Back shell of a spring-loaded phone clip that rolls on a bracket. Datum: roll axis; depth forward from the shell's back; z along the clip; mm.

- Cover: joins permanently at depth 8.5, 35 wide, z -36.5 to 29.7; pegs 2.5 x 3 at z -24 and 20.
- Slider: two legs, x 6.4 to 14.4 each side, depth 2.2 to 8.3, hollow from behind (x 7.6 to 13.2, to depth 7.1) for the springs, travel 31.5. Shut, its skirt (30.4 inside) rests at z 29.7. Open, lugs reaching x 15.65 must stop at z 0.5.
- Springs: two, 4.4 across, at x ±10.4, pushing up at z 30 with up to 9.3 N each.
- Bracket: behind a nylon washer, 10.5 bore, 20 across and 2 thick, a 10.25 hole from depth -2 to -4.3, then a steel washer 1.5 thick, with a 7.65 square hole, that must turn with the clip.
- Lock: an M4 bolt from behind pulls 250 N on a nut, 7 across flats and 3.2 high. Its knob may press on the washer only.
- 20,000 a year.

The shell guides a slider, anchors two springs and carries the pivot. I mould all that as one PC-ABS piece, tough enough for drops and weldable to its cover. It parts at the cover's face and needs no slide.

The floor is 2 mm. The channel leaves 0.25 mm beside the legs. It widens by 1.3 mm each side for the lugs and ends at z 0.5, which is the open stop. A tongue 29 mm wide rises 5 mm past the shoulder and lies inside the slider's skirt when the clip is shut.

Two pegs at z 30 take the spring ends. Two 5.4 mm posts receive the cover's pegs.

Behind, a 10 mm pivot runs through the bracket and ends in a 7.5 mm square that drives the washer. The square stops 0.3 mm short of the washer's outer face, so the knob clamps only the washer. The nut sits in a hexagon pocket. Its chamfered face may bear on a ring only 5.9 mm across, round the 4.4 mm bolt hole, where 250 N on about 12 mm² is 21 MPa. PC-ABS yields at about 50 MPa, so it holds; under a lasting pull it creeps a little, which a further turn of the knob takes up.

The model, in build123d:

```python
"""Clip body. The origin is on the roll axis, 11.4 in front of the shell's back: y is the depth less 11.4."""

import math
from build123d import *

DRAFT = 1
FINE_DRAFT = 0.5
SMALL_R = 0.6
BRACKET_Y = -13.4
BRACKET_T = 3.5
PIVOT_D = 10
CLIP_NUT = (4, 7, 3.2)
PIVOT_SQUARE = (7.5, 1)
KEYED_WASHER = (16, 1.5)
KEYED_Y = BRACKET_Y - BRACKET_T + 1.2  # the floor of its recess
CLIP_W = 35
CLIP_BACK = -11.4
CLIP_SPLIT = -2.9
CLIP_BOTTOM, CLIP_SHOULDER, CLIP_TONGUE, TONGUE_W = -36.5, 29.7, 34.7, 29
CLIP_WALL = 2
CAP_SKIRT = 47.2
LEG_X, LEG_Y, LEG_END, LEG_WALL = (6.4, 14.4), (-9.2, -3.1), -16.5, 1.2
CLIP_SHUT, CLIP_OPEN = CLIP_SHOULDER - CAP_SKIRT, 14  # the jaws take 56 to 87 mm
PEG_Z, COVER_PEGS = 30, [(0, -24), (0, 20)]
CLIP_SPRING_X = sum(LEG_X) / 2
ADD = Mode.ADD
CUT = Mode.SUBTRACT
WAY = {"X": Vector(1, 0, 0), "Y": Vector(0, 1, 0), "Z": Vector(0, 0, 1)}


def rise(length, angle):
    return length * math.tan(math.radians(angle))


def both(half):
    return (-half, half)


def across(axis, at):
    """The sketch plane square to an axis: (y, z) across X, (x, z) across Y, (x, y) across Z."""
    return {"X": Plane.YZ.offset(at), "Y": Plane.XZ.offset(-at), "Z": Plane.XY.offset(at)}[axis]


def outline(points):
    """A polygon; a third number rounds that corner."""
    if sum(a[0] * b[1] - b[0] * a[1] for a, b in zip(points, [*points[1:], points[0]])) < 0:
        points = points[::-1]
    with BuildSketch() as sketch:
        with BuildLine():
            Polyline(*[p[:2] for p in points], close=True)
        make_face()
        for radius in {p[2] for p in points if len(p) > 2 and p[2]}:
            corners = [Vector(*p[:2]) for p in points if p[2:] == (radius,)]
            fillet([v for v in sketch.vertices() if any((Vector(v) - c).length < 1e-6 for c in corners)], radius)
    return sketch.sketch


def mirrored(half):
    """The whole outline from its right half."""
    return [*half, *[(-p[0], *p[1:]) for p in reversed(half)]]


def prism(axis, points, start, end, draft=0, mode=ADD):
    """An outline extruded along an axis; it narrows from start by the draft."""
    extrude(across(axis, start) * outline(points), abs(end - start), WAY[axis] * math.copysign(1, end - start), taper=draft, mode=mode)


def slab(axis, u, v, start, end, radius=0, draft=0, mode=ADD):
    prism(axis, [(u[0], v[0], radius), (u[1], v[0], radius), (u[1], v[1], radius), (u[0], v[1], radius)], start, end, draft, mode)


def rod(axis, d, start, end, at=((0, 0),), draft=0, mode=ADD):
    """Round bosses or holes along an axis, d across at start."""
    length, base = abs(end - start), (Align.CENTER, Align.CENTER, Align.MIN)
    with Locations(*[Plane(across(axis, start).from_local_coords(p), z_dir=WAY[axis] * (end - start)) for p in at]):
        if draft:
            Cone(d / 2, d / 2 - rise(length, draft), length, align=base, mode=mode)
        else:
            Cylinder(d / 2, length, align=base, mode=mode)


def hole(axis, d, start, end, at=((0, 0),), draft=0):
    rod(axis, d, start, end, at, draft, CUT)


def hexagon(flats, turn=0):
    return [(flats / math.sqrt(3) * math.cos(a), flats / math.sqrt(3) * math.sin(a)) for a in (math.radians(turn + 60 * k) for k in range(6))]


def about(centre, size):
    return (centre - size / 2, centre + size / 2)


floor, inside, half = CLIP_BACK + CLIP_WALL, LEG_X[1] + 0.25, CLIP_W / 2
(square, radius), pivot_end = PIVOT_SQUARE, KEYED_Y - KEYED_WASHER[1] + 0.3  # short of the knob, which presses on the washer alone
with BuildPart() as body:
    prism("Y", mirrored([(half, CLIP_BOTTOM, 4), (half, CLIP_SHOULDER)]), CLIP_SPLIT, CLIP_BACK, DRAFT)
    fillet([e for e in body.edges().group_by(Axis.Y)[0] if e.center().Z < CLIP_SHOULDER - 1], 1.5)
    prism("Y", mirrored([(TONGUE_W / 2, CLIP_SHOULDER - 1), (TONGUE_W / 2, CLIP_TONGUE, 2.5)]), floor, CLIP_BACK)
    slab("Y", both(inside), (CLIP_BOTTOM + 2.2, CLIP_TONGUE + 2), floor, CLIP_SPLIT, 1, -FINE_DRAFT, CUT)
    slab("Y", both(inside + 1.3), (LEG_END + CLIP_SHUT, LEG_END + 3 + CLIP_OPEN), floor + 2.5, CLIP_SPLIT, 0.3, -FINE_DRAFT, CUT)  # the slider's stop
    for x in both(CLIP_SPRING_X):  # pegs that hold the springs
        with BuildPart() as peg:
            slab("Y", about(x, 5), (PEG_Z, PEG_Z + 2.5), floor, LEG_Y[1] - LEG_WALL - 0.25, draft=FINE_DRAFT)
            fillet(peg.edges().group_by(Axis.Y)[-1].filter_by(Axis.Z), SMALL_R)
    rod("Y", 5.4, floor, CLIP_SPLIT, COVER_PEGS, DRAFT)
    hole("Y", 2.7, CLIP_SPLIT, floor, COVER_PEGS, FINE_DRAFT)
    rod("Y", 11.6, floor, floor + 2.8, draft=DRAFT)
    prism("Y", hexagon(CLIP_NUT[1] + 0.15), floor, floor + 2.8, mode=CUT)
    rod("Y", PIVOT_D, CLIP_BACK, KEYED_Y + 0.5, draft=FINE_DRAFT)
    slab("Y", both(square / 2), both(square / 2), KEYED_Y + 0.5, pivot_end, radius, FINE_DRAFT)
    hole("Y", 4.4, floor, pivot_end, draft=FINE_DRAFT)

result = body.part
```
